Under the 70 mm square stainless steel cross arm of a bedside leg trainer hangs a boom that turns 180° about an upright 30 mm pin, and this part joins pin to arm, gives the boom its end stops and locks it at both ends and midway; 300 are needed a year. From the pin's axis and the arm's underside, the boom's top bearing face lies 16 mm down, an 8 mm stop pin rises from the boom at radius 26 mm to 11 mm below the arm, and a lock screw with a 60° cone, 12 mm at its base, rises at radius 50 mm. The pin passes on 355 N m of tilting moment, the lock must hold 41 N m of yaw without play, and welding may leave the screw slightly off its radius.

Only 16 mm separates arm and boom, so the part is a 15 mm plate and leaves 1 mm to turn in. S235 welds well to the pin, and to the stainless arm with 309L wire. The outline is laser-cut, 108 mm along the arm and 89 mm across, with a lobe on one side for the middle lock position. A 30.1 mm bore takes the pin.

A half-circle groove at radius 26 mm, 8.4 mm wide and 5 mm deep, is milled in the underside. The stop pin enters it by 4 mm and meets its ends after 180°.

The lock sees 41 N m / 50 mm = 0.8 kN. A plain hole would need play to be found, so I mill three 60° V notches, 12.5 mm wide at the face. The cone wedges on both flanks and takes up all slack. The notches run out through the rim, so the cone still seats if welding has moved it in or out. They are 10.8 mm deep and leave 4 mm of plate above.

The model, in CadQuery:

```python
"""Swivel block. The origin is on the pin's axis in the block's underside, 15 below the arm's; z points up, y along the arm. Three V notches run out through its rim, so the lock's cone finds them wherever welding has left it."""

import math
import cadquery as cq

OUTER = 80
INNER = 70
BLOCK_L = 108
BLOCK_T = 15
SWIVEL_D = 30
SWIVEL_STOP = 26
SWIVEL_TURN = 180
DOG_SEAT = 12.5
DOG_ANGLE = 60
DOG_BAR = (40, 20)
SWIVEL_STOP_D = 8


def polar(radius, degrees):
    return radius * math.cos(math.radians(degrees)), radius * math.sin(math.radians(degrees))


def arc_slot(radius, start, end, width, depth):
    """A slot about the origin for a pin that stops at both angles."""
    short = math.degrees(0.2 / radius)
    start, end = start + short, end - short
    middle, r = (start + end) / 2, (width + 0.4) / 2

    def tip(angle, reach):
        (x, y), (dx, dy) = polar(radius, angle), polar(reach, angle + 90)
        return x + dx, y + dy

    return (
        cq.Workplane("XY")
        .moveTo(*polar(radius + r, start))
        .threePointArc(polar(radius + r, middle), polar(radius + r, end))
        .threePointArc(tip(end, r), polar(radius - r, end))
        .threePointArc(polar(radius - r, middle), polar(radius - r, start))
        .threePointArc(tip(start, -r), polar(radius + r, start))
        .close()
        .extrude(depth)
    )


BLOCK_GROOVE = 5
BLOCK_BORE = SWIVEL_D + 0.1
DOG_R, DOG_ANGLES = (OUTER + DOG_BAR[1]) / 2, (90, 0, -90)  # the lock's radius, and its notches in the block
DOG_RUN = 0.5 / math.tan(math.radians(DOG_ANGLE / 2))  # length of the cone for each 1 of its diameter
NOTCH_START, NOTCH_DEEP = DOG_R - 4, DOG_SEAT * DOG_RUN


def block_outline():
    side, end = INNER / 2 - 6, BLOCK_L / 2 - 6
    corners = [(side, end), (-side, end), (-side, -end), (side, -end), (end, -14), (end, 14)]
    return cq.Workplane("XY").polyline(corners).close().offset2D(6)


def block_groove():
    return arc_slot(SWIVEL_STOP, 90 - SWIVEL_TURN, 90, SWIVEL_STOP_D, BLOCK_GROOVE)


block = (
    block_outline()
    .extrude(BLOCK_T)
    .cut(block_groove())
    .cut(cq.Workplane("XY").circle(BLOCK_BORE / 2).extrude(BLOCK_T))
)

notch = (
    cq.Workplane("YZ", origin=(NOTCH_START, 0, 0))
    .polyline([(-DOG_SEAT / 2, 0), (DOG_SEAT / 2, 0), (0, NOTCH_DEEP)])
    .close()
    .extrude(DOG_SEAT)
)
seat = cq.Workplane(obj=cq.Solid.makeCone(DOG_SEAT / 2, 0, NOTCH_DEEP, pnt=cq.Vector(NOTCH_START, 0, 0)))
for angle in DOG_ANGLES:
    block = block.cut(notch.rotate((0, 0, 0), (0, 0, 1), angle))
    block = block.cut(seat.rotate((0, 0, 0), (0, 0, 1), angle))

result = block
```
